- Closes the open near side of a robot's upper arm, over the elbow bearing and the cables. 30 a year.
- Datum: shoulder axis; z runs up the arm, x to its rear, y from its mid-plane.
- The cast arm ends in a flat rim at y = 76. Rim outline, front and rear x: −10 and 52 at z 124, where the arm's slope meets it; −13 and 55 at 128; −23 and 62 at 152; −34 and 65 at 180; −49 and 65 at 212; −60 and 65 at 245. Above z 280 it is a half circle of radius 65 about (0, 280).
- M3 threads in the rim, 7 mm deep, at (x, z): (0, 338), (±52, 304), (−51, 239), (57, 237), (−27, 181), (57, 180), (−7, 139), (49, 139).
- Moving cables inside reach y = 90.
- It carries no load but knocks and hands, indoors. It must look like one surface with the arm.
- No mould can be kept for it.

Thirty a year without a mould points to printing, and a curved shell with inside bosses suits nylon powder, which needs no supports. I make it in PA12 and paint it.

The outside carries on the arm's own surface from the rim, but for a low edge at the foot, and ends flat at y = 96. With a 2.5 mm wall the inside lies at 93.5, which leaves the cables 3.5 mm. A broad bevel runs round the outer edge, so there is no sharp corner to knock.

Each of the nine screws gets an 11 mm boss down to the rim. The head sits on 3 mm of nylon at the bottom of a 6.5 mm well, so short M3 screws do and no head stands out. The lowest 6 mm of the cover is left solid, because the cover is under 6 mm deep there.

The foot decides whether cover and arm look like one surface. The arm's slope meets the flat of the rim at z 124, and the cover starts at z 124.5, where its edge is under 1 mm high. A cover that started at z 128 would leave a 4 mm strip of the flat bare below a blunt step 4 mm high.

CAD program (CadQuery, mm):

```python
"""Near arm cover. The near side lies toward -y here, so the brief's y = 76 is y = -76."""

import math
import cadquery as cq

UPPER_ARM = 280
COVER_WALL = 2.5
DRAFT = math.tan(math.radians(1.3))
CLEAR = {2: 2.4, 2.5: 2.9, 3: 3.4, 4: 4.5, 5: 5.5, 6: 6.6, 8: 9, 12: 13.5}

ARM_ROWS = [(0, -40, 53, -46, 46, 8, 13, 8, 10), (30, -39, 59, -46, 46, 9, 13, 9, 11), (52, -31, 61, -46, 46, 11, 13, 10, 11), (72, -22, 62, -46, 46, 12, 13, 10, 12),
            (94, -21, 62, -47, 46, 12, 13, 10, 12), (110, -21, 63, -61, 50, 12, 14, 10, 12), (128, -22, 64, -80, 65, 12, 17, 10, 12), (152, -26, 65, -91, 75, 13, 18, 10, 12),
            (180, -35, 66, -96, 81, 15, 19, 11, 11), (212, -50, 66, -96, 84, 16, 19, 11, 11), (245, -61, 66, -96, 84, 16, 19, 11, 11), (272, -66, 66, -96, 84, 16, 19, 11, 11),
            (UPPER_ARM, -66, 66, -96, 84, 16, 19, 11, 11)]
ARM_PARTING = -19
ARM_SEAM = 76
ARM_COVER_FOOT = 124.5  # starts just above the line where the arm's slope meets the rim
ARM_UPPER_SCREWS = [(0, 338), (-52, 304), (52, 304), (-51, 239), (57, 237)]
ARM_SCREWS = [*ARM_UPPER_SCREWS, (-27, 181), (57, 180), (-7, 139), (49, 139)]


def flowing(rows, count):
    """Rows at even steps, on curves through the given ones that never overshoot."""
    rates = [[(v - u) / (b[0] - a[0]) for u, v in zip(a, b)] for a, b in zip(rows, rows[1:])]
    slopes = [rates[0], *([2 * p * q / (p + q) if p * q > 0 else 0 for p, q in zip(a, b)] for a, b in zip(rates, rates[1:])), rates[-1]]
    out = []
    for i in range(count):
        z = rows[0][0] + (rows[-1][0] - rows[0][0]) * i / (count - 1)
        k = max(k for k in range(len(rows) - 1) if rows[k][0] <= z)
        h = rows[k + 1][0] - rows[k][0]
        t = (z - rows[k][0]) / h
        out.append([(1 + 2 * t) * (1 - t) ** 2 * a + t * (1 - t) ** 2 * h * p + t * t * (3 - 2 * t) * b + t * t * (t - 1) * h * q for a, b, p, q in zip(rows[k], rows[k + 1], slopes[k], slopes[k + 1])])
    return out


def arm_section(row, wall, before, after):
    z, x0, x1, y0, y1, near_x, near_y, far_x, far_y = row
    x0, x1, y0, y1 = (v + wall * way * math.hypot(1, (after[i] - before[i]) / (after[0] - before[0])) for i, v, way in ((1, x0, 1), (2, x1, -1), (3, y0, 1), (4, y1, -1)))
    near_x, near_y, far_x, far_y = (v - 0.6 * wall for v in (near_x, near_y, far_x, far_y))
    side = [(near_x, y0), ((ARM_PARTING - y0 - near_y) * DRAFT, y0 + near_y), (0, ARM_PARTING), ((y1 - far_y - ARM_PARTING) * DRAFT, y1 - far_y), (far_x, y1)]
    return [(x1 - u, y, z) for u, y in side], [(x0 + u, y, z) for u, y in side[::-1]]


def arm_body(wall=0):
    """The upper arm above the shoulder barrel; with a wall, the room inside."""
    rows = flowing(ARM_ROWS, 29)
    sections = [arm_section(row, wall, rows[max(k - 1, 0)], rows[min(k + 1, len(rows) - 1)]) for k, row in enumerate(rows[:-1])]
    sections.append(arm_section(rows[-1], wall, rows[-1], [UPPER_ARM + 1, *rows[-1][1:]]))
    rear = [(x, y) for x, y, _ in sections[-1][0]]
    shank = cq.Solid.makeLoft([cq.Wire.makePolygon(a + b, close=True) for a, b in sections])
    elbow = (
        cq.Workplane("XY", origin=(0, 0, UPPER_ARM))
        .polyline([*rear, (0, rear[-1][1]), (0, rear[0][1])])
        .close()
        .revolve(180, (0, 0, 0), (0, -1, 0))
    )
    return cq.Workplane(obj=shank).union(elbow)


def near(depth):
    """A workplane at y = -depth, facing outward, with x along x and y along z."""
    return cq.Workplane("XZ", origin=(0, -depth, 0))


def slab(depth, foot):
    return near(depth).center(0, (foot + 400) / 2).rect(160, 400 - foot).extrude(110 - depth)


def rounds(depth, length, d):
    return near(depth).pushPoints(ARM_SCREWS).circle(d / 2).extrude(length)


room = (
    arm_body(COVER_WALL)
    .intersect(slab(ARM_SEAM - 2, ARM_COVER_FOOT + 6))
    .cut(rounds(ARM_SEAM - 5, 110 - (ARM_SEAM - 5), 11))
)
cover = (
    arm_body()
    .intersect(slab(ARM_SEAM, ARM_COVER_FOOT))
    .cut(room)
    .cut(rounds(ARM_SEAM, 3, CLEAR[3]))
    .cut(rounds(ARM_SEAM + 3, 37, 6.5))
)

result = cover
```
